One wheel design serves all four corners of a tracked pool robot, 800 a year. At the rear it is driven by a 16 mm shaft with a 5 x 5 x 28 key that stands 2 mm proud. At the front it turns free on a fixed 15.8 mm stainless axle, with only water to lubricate it.

Take the inner face as datum. The hub bears on a washer there and on a 24 mm washer further out: at 52 mm at the rear, where the wheel is clamped, and at 52.8 mm at the front, where it needs the play to turn. A T10 toothed belt, 50 mm wide, runs from 14 to 64 mm and must advance 500 mm per turn. Its 6 mm guide rib lies in the middle and reaches in to a radius of 74.5 mm. A 5 mm round belt that turns a brush runs at 6 mm, its centre at a radius of 77.5 mm. The torque reaches 11 N m. The water is chlorinated, at 5 to 40 °C.

Advancing 500 mm per turn at a 10 mm pitch means 50 teeth. I choose acetal, which runs on wet stainless steel without grease and doesn't rust. Chlorine slowly attacks it, though, so the rod must be copolymer, and the wheels are rinsed after use and replaced when they turn chalky or crack. At 800 a year I turn and hob it from rod and save a mould.

A standard module 3 hob cuts the gaps in two passes, and the teeth are then topped to 157.3 mm. One pass leaves a gap of 4.5 mm at the tip, too narrow for the belt's 5.3 mm teeth. For the second, the blank is turned by 1.5 mm at the 150 mm pitch circle, which opens the gap to 6.1 mm. The guide groove is 7 mm wide and 5 deep, so the rib has 0.5 mm on each side. A round-bottomed groove beside the toothed belt takes the brush belt.

The key decides whether plastic will do. 11 N m at a 9 mm radius is 1,220 N, and on 23 x 2 mm of keyway wall that is 27 MPa, which acetal carries.

Eight pockets, 44 mm deep from the inner face, take out weight and leave 4 mm ribs and a 4 mm web. The keyway lies on a rib, where the hub is thickest. The outer face is dished, so the washer and screw sit inside the rim.

The part in CadQuery (millimetres):

```python
"""Wheel."""

import math
import cadquery as cq

TRACK_IN = 170
TRACK_W = 50
GUIDE_W = 6
WHEEL_TEETH, WHEEL_R = 50, 78.65
WHEEL_MODULE, WHEEL_SHIFT, WHEEL_BACKLASH = 3, 1.6, 1.5  # the T10 gaps are cut with a standard hob
WHEEL_IN, WHEEL_W, WHEEL_HUB, WHEEL_BORE = 156, 68, 52, 16
DISH_R, DISH_FLOOR_R, DISH_FLOOR, BOSS_R, BOSS_FILLET = 66, 58, 48, 15, 4
RIBS, RIB_W, POCKET_OUT, POCKET_DEPTH, POCKET_R = 8, 4, 70, 44, 5.5
TOOTHED_W = TRACK_IN + TRACK_W - WHEEL_IN
GUIDE_X = TRACK_IN + TRACK_W / 2
BELT_X = 162
BELT_D = 5
BELT_WHEEL_R = 77.5


def polar(radius, angle):
    return radius * math.cos(math.radians(angle)), radius * math.sin(math.radians(angle))


def tooth_gap(pitch_r, root_r, tip_r, width, angle):
    """The two flanks, from tip to root, of one involute gap of 20 degrees that is width wide at the pitch circle."""
    involute = lambda r: math.tan(a := math.acos(pitch_r * math.cos(math.radians(20)) / r)) - a
    half = lambda r: math.degrees(width / 2 / pitch_r - involute(pitch_r) + involute(r))
    return [[polar(r, angle + way * half(r)) for r in (tip_r, (tip_r + root_r) / 2, root_r)] for way in (-1, 1)]


def toothed(teeth, pitch_r, root_r, tip_r, width):
    """A gear's outline, with a gap on +x."""
    gaps = [tooth_gap(pitch_r, root_r, tip_r, width, 360 * k / teeth) for k in range(teeth)]
    gear = cq.Workplane("XY").moveTo(*gaps[0][0][0])
    for k, (near, far) in enumerate(gaps):
        following = gaps[(k + 1) % teeth][0][0]
        gear = (
            gear.threePointArc(near[1], near[2])
            .lineTo(*far[2])
            .threePointArc(far[1], far[0])
            .threePointArc(polar(tip_r, 360 * (k + 0.5) / teeth), following)
        )
    return gear.close()


HOB_R = WHEEL_MODULE * WHEEL_TEETH / 2
WHEEL_KEY = 5  # DIN 6885 A, on the shaft's +x side
KEY_ROOF = WHEEL_BORE / 2 + (WHEEL_KEY - 1) / 2 + 0.3
BELT_SEAT, GUIDE_SEAT, GUIDE_DEPTH, GUIDE_SLOT = BELT_X - WHEEL_IN, GUIDE_X - WHEEL_IN, 5, GUIDE_W + 1

BORE_R, CHAMFER = WHEEL_BORE / 2, 0.5
LIP_R, LIP_FILLET = WHEEL_R - 3.2, 4
DISH_SLOPE = math.degrees(math.atan2(WHEEL_W - WHEEL_HUB, DISH_R - DISH_FLOOR_R))
DISH_LEG = LIP_FILLET * math.tan(math.radians(DISH_SLOPE / 2))
dish_x, dish_z = polar(DISH_LEG, DISH_SLOPE)
lip_x, lip_z = polar(LIP_FILLET, 45)
floor_x, floor_z = polar(BOSS_FILLET, -45)


def wheel_pocket():
    """One of the pockets between the ribs, about +x."""
    tip = RIB_W / 2 / math.sin(math.pi / RIBS)
    x, y = polar(POCKET_OUT, 180 / RIBS - math.degrees(math.asin(RIB_W / 2 / POCKET_OUT)))
    return (
        cq.Workplane("XY")
        .moveTo(tip, 0)
        .lineTo(x, -y)
        .threePointArc((POCKET_OUT, 0), (x, y))
        .close()
        .extrude(POCKET_DEPTH)
        .edges("|Z")
        .fillet(POCKET_R)
    )


# The half section (radius, z)
wheel = (
    cq.Workplane("XZ")
    .moveTo(BORE_R, CHAMFER)
    .lineTo(BORE_R + CHAMFER, 0)
    .lineTo(WHEEL_R - CHAMFER, 0)
    .lineTo(WHEEL_R, CHAMFER)
    # a round groove for the brush belt
    .lineTo(WHEEL_R, BELT_SEAT - BELT_D / 2)
    .lineTo(BELT_WHEEL_R, BELT_SEAT - BELT_D / 2)
    .threePointArc((BELT_WHEEL_R - BELT_D / 2, BELT_SEAT), (BELT_WHEEL_R, BELT_SEAT + BELT_D / 2))
    .lineTo(WHEEL_R, BELT_SEAT + BELT_D / 2)
    # a square groove for the belt's guide rib
    .lineTo(WHEEL_R, GUIDE_SEAT - GUIDE_SLOT / 2)
    .lineTo(WHEEL_R - GUIDE_DEPTH, GUIDE_SEAT - GUIDE_SLOT / 2)
    .lineTo(WHEEL_R - GUIDE_DEPTH, GUIDE_SEAT + GUIDE_SLOT / 2)
    .lineTo(WHEEL_R, GUIDE_SEAT + GUIDE_SLOT / 2)
    # the rounded lip
    .lineTo(WHEEL_R, TOOTHED_W)
    .lineTo(LIP_R, TOOTHED_W)
    .threePointArc(
        (LIP_R - LIP_FILLET + lip_x, WHEEL_W - LIP_FILLET + lip_z),
        (LIP_R - LIP_FILLET, WHEEL_W),
    )
    .lineTo(DISH_R + DISH_LEG, WHEEL_W)
    .tangentArcPoint((DISH_R - dish_x, WHEEL_W - dish_z), relative=False)
    # the dish and the trough around the boss
    .lineTo(DISH_FLOOR_R, WHEEL_HUB)
    .threePointArc(
        (DISH_FLOOR_R - BOSS_FILLET + floor_x, DISH_FLOOR + BOSS_FILLET + floor_z),
        (DISH_FLOOR_R - BOSS_FILLET, DISH_FLOOR),
    )
    .lineTo(BOSS_R + BOSS_FILLET, DISH_FLOOR)
    .tangentArcPoint((BOSS_R, WHEEL_HUB), relative=False)
    .lineTo(BORE_R + CHAMFER, WHEEL_HUB)
    .lineTo(BORE_R, WHEEL_HUB - CHAMFER)
    .close()
    .revolve(360, (0, 0, 0), (0, 1, 0))
)

gap = WHEEL_MODULE * (math.pi / 2 - 2 * WHEEL_SHIFT * math.tan(math.radians(20))) + WHEEL_BACKLASH
root_r = HOB_R + (WHEEL_SHIFT - 1.25) * WHEEL_MODULE
wheel = wheel.intersect(toothed(WHEEL_TEETH, HOB_R, root_r, WHEEL_R + 0.5, gap).extrude(WHEEL_W))

pocket = wheel_pocket()
for k in range(RIBS):
    wheel = wheel.cut(pocket.rotate((0, 0, 0), (0, 0, 1), 360 * (k + 0.5) / RIBS))

keyway = cq.Workplane("XY").box(KEY_ROOF, WHEEL_KEY, WHEEL_HUB, centered=(False, True, False))
result = wheel.cut(keyway)
```
